Spacer bar for a small drone's frame. Six identical ones tie its two side plates together and hold the floor, the axle clamps and a circuit board.

- The plates' inner faces are 75 mm apart. One M3 × 8 screw comes through each 1.5 mm plate, on the bar's axis.
- Whatever the bar holds is fixed by two M3 screws square to it, 22 mm either side of its middle, from either face.
- Worst load, under the axle at a hard landing: 65 N at each of those two points.
- The fans shake the frame all the time in flight. Every screw is bought with a nylon locking patch.
- 120 a year.

At 120 a year the bar should need nothing but a saw, a drill jig and a tap. It is 6 mm square 6061-T6 stock, cut to 75 mm, and its sawn ends set the distance between the plates.

Each end is tapped M3 for 8 mm, in a hole drilled 10 deep. The screw reaches in 6.5 mm, so it never bottoms. The cross holes are tapped right through, so a screw can enter from either face and one bar suits all six places. Between an end hole and the nearest cross hole 4 mm of metal remains. The threads are plain: the patches on the screws keep them from shaking loose, so a screw without one must not go in.

Six millimetres leaves 1.5 mm beside an M3 thread. At a cross hole, 65 N × 15.5 mm over 18 mm³ gives 56 MPa, about a fifth of yield.

CAD program (CadQuery, mm):

```python
"""Cross bar."""

import cadquery as cq

SIDES = (-1, 1)  # left, right
CLAMP_X = 22
FRAME_X = 37.5
BAR = 6
BAR_TAP = 9

bar = (
    cq.Workplane("XY")
    .box(2 * FRAME_X, BAR, BAR)
    .faces(">Z")
    .workplane(centerOption="CenterOfBoundBox")
    .pushPoints([(s * CLAMP_X, 0) for s in SIDES])
    .hole(3)
)
for end in ("<X", ">X"):
    bar = (
        bar.faces(end)
        .workplane(centerOption="CenterOfBoundBox")
        .cboreHole(2.5, 3, BAR_TAP - 1, BAR_TAP + 1)
    )

result = bar
```
